We need 4,000 a year of the middle body of a 100 mm square servo motor, which holds the stator and leads its heat, 50 W of copper loss, to the air; sizes are in mm from the front joint face. The stator stack is 90.125 to 90.22 across and 31.5 long, starts at 25, enters from the rear, must not turn under 6.5 N m, and runs up to 90 K warmer than when fitted; front and rear neighbours have 95 H7 sockets, 5.3 deep, at 0 and 75, each with a hole for a 3 mm dowel at (-23, 45.5), and four M4 screws run right through at (28.5, 45) and its quarter turns. M8 screws with 15 mm washers pass outside on a 115 circle at 45°, resin is poured round the coils under vacuum so air must get out, and the joints must keep out hose water.

The section is the same along its length, so it is extruded in 6063-T6, which also conducts heat well. The corners are relieved to clear the M8 washers, leaving 4.5 mm of wall at the stator. Ports of 4.8 mm for the long screws come with the extrusion, which saves deep drilling.

The bore is 90 H6, so the stack is gripped by at least 0.103 mm. Ninety kelvin of heating takes about 90 × 90 × 11.5e-6 = 0.093 mm, so it still holds, narrowly. The housing goes on hot. Behind the seat the bore opens to 90.4 mm to let the stack in, and at 25 mm an 88 mm shoulder stops it.

Each end has a 95 js6 spigot, 5 mm long, which centres its neighbour. A groove 1.2 mm deep squeezes a 1.5 mm O-ring by a fifth. A threaded M4 hole in one relief vents the potting and is plugged afterwards.

The model, in FreeCAD:

```python
"""Stator housing."""

import math
import FreeCAD as App
import Part
from FreeCAD import Vector

FRAME = 100
LAND = 65  # width of a side between the corner reliefs
RELIEF_R = 8.5  # a relief leaves 8 round each mounting hole, for an ISO 4762 M8 screw on an ISO 7092 washer
EDGE_R = 1.5
GROOVE_PITCH, GROOVE_R, GROOVE_DEPTH = 14, 1.5, 0.7
GROOVES = [k * GROOVE_PITCH for k in (-1.5, -0.5, 0.5, 1.5)]
FLANGE_T = 10
HOUSING_L = 75
NOSE_R = 0.4  # inside corners of turned faces
SOCKET_D = 95
SPIGOT_D, SPIGOT_L = SOCKET_D, 5  # H7/js6: the spigots centre both bearings in the stator
CORD_GROOVE_W = 2.15
CORD_GROOVE_DEPTH = 1.2
SPIGOT_GROOVE_D, SPIGOT_GROOVE_Z = SOCKET_D - 2 * CORD_GROOVE_DEPTH, 1.5
DOWEL_D = 3
DOWEL_TIGHT_D = DOWEL_D - 0.02
DOWEL_SEAT_L = 5
DOWEL_XY = (-23, 45.5)
TIE_XY = (28.5, 45)
TIE_PORT = 4.8
STACK_AT = 35
STATOR_OD = 90
HOUSING_FRONT_BORE, HOUSING_REAR_BORE, STATOR_SEAT_END_AT = 88, 90.4, 72
VENT_AT, VENT_Y = 68.5, 45.5
VENT_DEPTH = LAND / 2
VENT_TAP = (4, 3.3, 6, VENT_DEPTH)


def quarters(x, y):
    """A place near the top side, and its like on the three other sides."""
    return [(x, y), (-y, x), (-x, -y), (y, -x)]


def slope(length, angle):
    return length * math.tan(math.radians(angle))


TIE_PLACES = quarters(*TIE_XY)


def outline(corners):
    """A face through corners (point, radius); a radius of 0 leaves the corner sharp."""
    runs = []
    for i, (point, radius) in enumerate(corners):
        if not radius:
            runs.append((point,))
            continue
        back = (corners[i - 1][0] - point).normalize()
        ahead = (corners[(i + 1) % len(corners)][0] - point).normalize()
        half = back.getAngle(ahead) / 2
        reach = radius / math.tan(half)
        middle = point + (back + ahead).normalize() * (radius / math.sin(half) - radius)
        runs.append((point + back * reach, middle, point + ahead * reach))
    edges = []
    for i, run in enumerate(runs):
        edges.append(Part.LineSegment(runs[i - 1][-1], run[0]).toShape())
        if len(run) == 3:
            edges.append(Part.Arc(*run).toShape())
    return Part.Face(Part.Wire(edges))


def turned(*corners):
    """A solid of revolution about Z, through corners (diameter, z[, radius])."""
    section = outline([(Vector(c[0] / 2, 0, c[1]), c[2] if len(c) == 3 else 0) for c in corners])
    return section.revolve(Vector(0, 0, 0), Vector(0, 0, 1), 360)


def drilled(d, depth, point=118):
    """A blind hole down from z = 0, with the drill's point."""
    return turned((0, 0), (d, 0), (d, -depth), (0, -depth - slope(d / 2, 90 - point / 2)))


def tapped(thread, drill, thread_depth, drill_depth, point=118):
    core = drilled(drill, drill_depth, point)
    return core.fuse(Part.makeCylinder(thread / 2, thread_depth, Vector(0, 0, -thread_depth)))


def on_face(z, place, facing=1):
    """A place on an end face that looks along +z or -z."""
    return App.Placement(Vector(*place, z), App.Rotation(Vector(1, 0, 0), 0 if facing > 0 else 180))


def body_outline(z):
    """The square section with its four corner reliefs."""
    side = [(LAND / 2, FRAME / 2, EDGE_R), (-LAND / 2, FRAME / 2, EDGE_R), (-LAND / 2, LAND / 2, RELIEF_R)]
    return outline([(Vector(*quarters(x, y)[k], z), radius) for k in range(4) for x, y, radius in side])


def spigot_cut(face, way):
    """The turned outline of a spigot that stands on a face, from its tip to the corners of the body."""
    tip = face + way * SPIGOT_L
    return [(HOUSING_FRONT_BORE - 2, tip), (SPIGOT_D - 1, tip), (SPIGOT_D, tip - way * 0.5), (SPIGOT_D, face, NOSE_R), (1.24 * FRAME, face)]


def spigot_groove(face, way):
    near, far = face + way * SPIGOT_GROOVE_Z, face + way * (SPIGOT_GROOVE_Z + CORD_GROOVE_W)
    return [(FRAME, near), (SPIGOT_GROOVE_D, near), (SPIGOT_GROOVE_D, far), (FRAME, far)]


def waste(cut, z):
    """What a turned outline takes off: all between it and the plane at z."""
    return turned((cut[0][0], z), *cut, (cut[-1][0], z))


HOUSING_SHOULDER = STACK_AT - FLANGE_T
HOUSING_BORE_CUT = [
    (HOUSING_REAR_BORE + 0.8, HOUSING_L + SPIGOT_L), (HOUSING_REAR_BORE, HOUSING_L + SPIGOT_L - 0.4), (HOUSING_REAR_BORE, STATOR_SEAT_END_AT - FLANGE_T + 1),
    (STATOR_OD, STATOR_SEAT_END_AT - FLANGE_T), (STATOR_OD, HOUSING_SHOULDER), (HOUSING_FRONT_BORE, HOUSING_SHOULDER), (HOUSING_FRONT_BORE, -SPIGOT_L - 1),
]


def housing_extrusion(z, length):
    """The extruded section, with the ports for the tie screws."""
    body = body_outline(z).extrude(Vector(0, 0, length))
    for row in GROOVES:
        for x, y in quarters(row, FRAME / 2 + GROOVE_R - GROOVE_DEPTH):
            body = body.cut(Part.makeCylinder(GROOVE_R, length, Vector(x, y, z)))
    for x, y in TIE_PLACES:
        body = body.cut(Part.makeCylinder(TIE_PORT / 2, length, Vector(x, y, z)))
    return body


housing = housing_extrusion(-SPIGOT_L, HOUSING_L + 2 * SPIGOT_L)
for face, way in ((0, -1), (HOUSING_L, 1)):
    housing = housing.cut(waste(spigot_cut(face, way), face + 2 * way * SPIGOT_L))
    housing = housing.cut(turned(*spigot_groove(face, way)))
    dowel_hole = drilled(DOWEL_TIGHT_D, DOWEL_SEAT_L)
    housing = housing.cut(dowel_hole.transformed(on_face(face, DOWEL_XY, way).toMatrix()))
housing = housing.cut(waste([*HOUSING_BORE_CUT, (0, -SPIGOT_L - 1)], HOUSING_L + 2 * SPIGOT_L))
vent_place = App.Placement(Vector(-LAND / 2, VENT_Y, VENT_AT - FLANGE_T), App.Rotation(Vector(0, 1, 0), -90))
housing = housing.cut(tapped(*VENT_TAP).transformed(vent_place.toMatrix()))

result = housing.removeSplitter()
Part.show(result)
```
